The control side of a welding cell's floor cabinet is needed, 40 a year. It closes the cabinet's left side and carries the operator's controls.

Measure y from the cabinet's front and z from the floor.
- The part covers the edges of the neighbouring sheets. Their outside runs from (0, 310) up a slope to (540, 1040), along the roof to y = 797, and down the back. The bend at the top of the slope has an outside radius of 8 mm.
- The bottom edge is at z = 40.
- Inside, a partition stands at y = 455 to 458 and a floor lies at z = 375. Controls belong behind and above them, in the sealed space.
- Controls: six push buttons with 40 mm bezels and one emergency stop with a 70 mm disc, all for 22.3 mm holes.
- Operators wear welding gloves. The stop must be reached standing and not be confused with the buttons.
- The joints round the sealed space must be tight to IP54.

Gloved hands set the spacing. The six buttons stand in two rows of three at a pitch of 100 mm, which leaves 60 mm between bezels. They lie at y = 508 to 708 and z = 586 and 686, all inside the sealed space. The emergency stop is alone at z = 941, 255 mm above the upper row, where a standing operator can strike it.

The outline follows the neighbours' outer faces, with the 8 mm radius at the crest, so the sheet covers their edges and each corner can be welded from outside. Round the sealed space those welds run without a gap. The partition and the floor meet the sheet's inner face, out of reach from outside, so each is welded to it inside, along its whole edge.

The sheet is S235, 3.04 mm thick, and weighs about 14 kg. That thickness takes a corner weld and a hard blow on the stop. It stays flat, with no flanges, so laser cutting makes the outline and all seven holes in one step.

The part in FreeCAD (millimetres):

```python
"""Button side, drawn lying flat: x runs back from the cabinet's front, y up from the floor, and the outside face lies on z = 0."""

import FreeCAD as App
import Part
from FreeCAD import Vector

T3 = 3.04
house_d = 797
house_low = 40
house_top = 1040
knee_z = 310
crest_y = 540
crest_r = 5
button_ys, button_zs, button_hole = (508, 608, 708), (686, 586), 22.3
stop_at = (683, 941)

side_outline = [(0, house_low), (house_d, house_low), (house_d, house_top), (crest_y, house_top), (0, knee_z)]


def make_button_side():
    points = [Vector(x, y, 0) for x, y in side_outline]
    side = Part.Face(Part.makePolygon(points + points[:1])).extrude(Vector(0, 0, T3))

    # round the crest
    crest = Vector(crest_y, house_top, T3 / 2)
    side = side.makeFillet(crest_r + T3, [e for e in side.Edges if e.CenterOfMass.distanceToPoint(crest) < 0.01])

    holes = [
        Part.makeCylinder(button_hole / 2, T3 + 2, Vector(x, y, -1))
        for x, y in [stop_at] + [(y, z) for y in button_ys for z in button_zs]
    ]
    return side.cut(holes)


result = make_button_side()
Part.show(result)
```
